The encoder at the back of a servo motor needs a removable cover that keeps coolant out to IP65 and comes off for repair. It meets a housing 96 mm across four flats, each 59 mm wide, over a pilot ring 84.94 mm across and 5.5 mm high with a 1.5 mm O-ring, and is held by M4 screws into threads 7 mm long, which open into cored corners behind them, at (25, 42.5) mm from the axis, seen from the rear, and its quarter turns. Encoder and cables fill a cylinder 80 mm across to 42 mm behind the joint, the cover may reach 77 mm, and it carries no load beyond handling; 20,000 a year.

Nothing loads this cover, so it is a thin A380 die casting, 52.5 mm long with a 2.5 mm end wall. Its round room is 50 mm deep and narrows from 84.4 to 82.6 mm across, which leaves space for the cables to turn.

The joint face and an 85 mm bore are turned. A shallow lead-in, 0.5 mm over 1.2 mm, eases the O-ring in without cutting it. The screws run through corners cored outside the sealed room, so their holes need no seals of their own.

The screw heads seat 29 mm behind the joint, in pockets open to the rear where a key reaches them. A 40 mm screw then reaches 11 mm past the joint: it fills all 7 mm of the thread, 1.75 times its diameter and ample for a cover that nothing loads, and its tip stands 4 mm out into the cored corner. Each seat has 5.5 mm of metal under it. The outside is drafted 0.5 degrees for the die.

The model, in CadQuery:

```python
"""Rear cover. Z runs rearward from the joint at z = 0; sizes named *_AT count from the motor's flange face instead."""

import math
import cadquery as cq

BODY = 96  # across the flats
FLAT = 59  # width of a flat, between two corner channels
COVER_AT = 183
END_AT = 235.5
COVER_LENGTH = END_AT - COVER_AT
CHANNEL_R = 7.5
EDGE_R = 1.5  # on the long edges of the rear castings
SEAM = 0.4  # chamfer at each joint
COVER_END_R = 0.9
COVER_SCREW = (25, 42.5)
COVER_SEAT_AT = 212
COVER_POCKET = (19, 39, 5.5)  # left, floor, radius; open towards the channel
STOCK = 0.5  # on machined faces
DRAFT = 0.5
DEEP_DRAFT = 1
CAST_R = 1.5
LEAD_IN = 0.5
ROOM_D = 84.4
CORNER_RING_R, CORNER_WALL, CORNER_R = 44, 1.5, 3.3  # each corner is cored outside the sealed room; the pockets of the housing's screws show some mouths
SEAT_FLOOR = 5.5
CLEARANCE = {2.5: 2.9, 3: 3.4, 4: 4.5, 5: 5.5}
PILOT_D = 85
PILOT_H = 5.5
COVER_WALL, COVER_CORNER_FLOOR = 2.5, 8.5


def polar(radius, angle):
    return radius * math.cos(math.radians(angle)), radius * math.sin(math.radians(angle))


def around(point, count=4):
    """A point and its copies at even turns about the axis."""
    return [polar(math.hypot(*point), math.degrees(math.atan2(point[1], point[0])) + 360 * k / count) for k in range(count)]


def level(z):
    """The workplane square to the shaft at z."""
    return cq.Workplane("XY", origin=(0, 0, z))


def drafted(outline, start, end, angle, radius=0):
    """A body or core that narrows from start to end, where its edge is rounded."""
    inset = (end - start) * math.tan(math.radians(angle))
    body = cq.Workplane(obj=cq.Solid.makeLoft([outline(start, 0), outline(end, inset)], True))
    return body.faces(">Z").edges().fillet(radius) if radius else body


def cross_outline(quarter, z, inset):
    """Four turns of a quarter's right-angled (x, y, radius) corners, counterclockwise; the arcs keep their centres when inset."""
    corners = [(cq.Vector(*around((x, y))[k]), r) for k in range(4) for x, y, r in quarter]
    arcs = []
    for k, (corner, r) in enumerate(corners):
        before = (corner - corners[k - 1][0]).normalized()
        after = (corners[(k + 1) % len(corners)][0] - corner).normalized()
        center = corner + (after - before) * r
        r += -inset if before.cross(after).z > 0 else inset
        arcs.append((center - after * r, center + (before - after).normalized() * r, center + before * r))
    path = level(z).moveTo(arcs[-1][2].x, arcs[-1][2].y)
    for start, middle, end in arcs:
        path = path.lineTo(start.x, start.y).threePointArc((middle.x, middle.y), (end.x, end.y))
    return path.close().val()


def body_outline(z, inset):
    """The body's cross: four flats, with a channel at each corner for the mounting screws and their key."""
    return cross_outline(
        [(FLAT / 2, FLAT / 2, CHANNEL_R), (FLAT / 2, BODY / 2, EDGE_R), (-FLAT / 2, BODY / 2, EDGE_R)], z, inset
    )


def recessed_outline(z, inset):
    """The body's cross behind the screws' seats."""
    left, floor, radius = COVER_POCKET
    return cross_outline(
        [
            (FLAT / 2, FLAT / 2, CHANNEL_R),
            (FLAT / 2, floor, EDGE_R),
            (left, floor, radius),
            (left, BODY / 2, EDGE_R),
            (-FLAT / 2, BODY / 2, EDGE_R),
        ],
        z,
        inset,
    )


def room_outline(z, inset):
    return level(z).circle(ROOM_D / 2 - inset).val()


def corner_outline(z, inset):
    """Three rounded corners between the ring, the flat and the channel's side."""
    side = FLAT / 2 - CORNER_WALL - CORNER_R
    top = BODY / 2 - CORNER_WALL - CORNER_R
    reach = CORNER_RING_R + CORNER_R
    tip = (math.sqrt(reach**2 - top**2), top)
    low = (side, math.sqrt(reach**2 - side**2))
    tip_angle = math.degrees(math.atan2(tip[1], tip[0]))
    low_angle = math.degrees(math.atan2(low[1], low[0]))
    r = CORNER_R - inset
    ring_r = CORNER_RING_R + inset

    def on_arc(center, angle):
        x, y = polar(r, angle)
        return center[0] + x, center[1] + y

    return (
        level(z)
        .moveTo(side + r, low[1])
        .lineTo(side + r, top)
        .threePointArc(on_arc((side, top), 45), (side, top + r))
        .lineTo(tip[0], top + r)
        .threePointArc(on_arc(tip, (tip_angle + 270) / 2), polar(ring_r, tip_angle))
        .threePointArc(polar(ring_r, (tip_angle + low_angle) / 2), polar(ring_r, low_angle))
        .threePointArc(on_arc(low, (low_angle + 540) / 2), (side + r, low[1]))
        .close()
        .val()
    )


def corner_cores(start, end, mirrored=False):
    """A three-sided core in the corner of each of the screws."""
    core = drafted(corner_outline, start, end, DEEP_DRAFT, CAST_R / 2)
    if mirrored:
        core = core.mirror("YZ")
    return [core.rotate((0, 0, 0), (0, 0, 1), turn) for turn in range(0, 360, 90)]


PILOT_SEAT = [(PILOT_D / 2 + LEAD_IN, 0), (PILOT_D / 2, 1.2), (PILOT_D / 2, PILOT_H + 0.5), (PILOT_D / 2 - 1, PILOT_H + 1.5)]


def turned_pilot_seat():
    """What the lathe takes from a front face: the joint, and the bore for the pilot with a shallow lead-in for its O-ring."""
    return (
        cq.Workplane("XZ")
        .polyline([(0, -1), (BODY, -1), (BODY, 0), *PILOT_SEAT, (0, PILOT_SEAT[-1][1])])
        .close()
        .revolve(360, (0, 0), (0, 1))
    )


def joint_edge(part):
    """The outer edge of the joint face at z = 0."""
    return part.newObject(part.faces("<Z").val().outerWire().Edges())


def cover_cores():
    return [
        drafted(room_outline, -STOCK, COVER_LENGTH - COVER_WALL, DEEP_DRAFT, CAST_R),
        *corner_cores(-STOCK, COVER_SEAT_AT - COVER_AT - SEAT_FLOOR),
        *corner_cores(-STOCK, COVER_LENGTH - COVER_CORNER_FLOOR, mirrored=True),
    ]


def cover_casting():
    seats = COVER_SEAT_AT - COVER_AT
    casting = drafted(recessed_outline, -STOCK, COVER_LENGTH, DRAFT, COVER_END_R)
    casting = casting.union(drafted(body_outline, -STOCK, seats, DRAFT))
    for core in cover_cores():
        casting = casting.cut(core)
    return casting


cover = cover_casting().cut(turned_pilot_seat())
cover = joint_edge(cover).chamfer(SEAM)
cover = cover.cut(level(0).pushPoints(around(COVER_SCREW)).circle(CLEARANCE[4] / 2).extrude(COVER_LENGTH))

result = cover
```
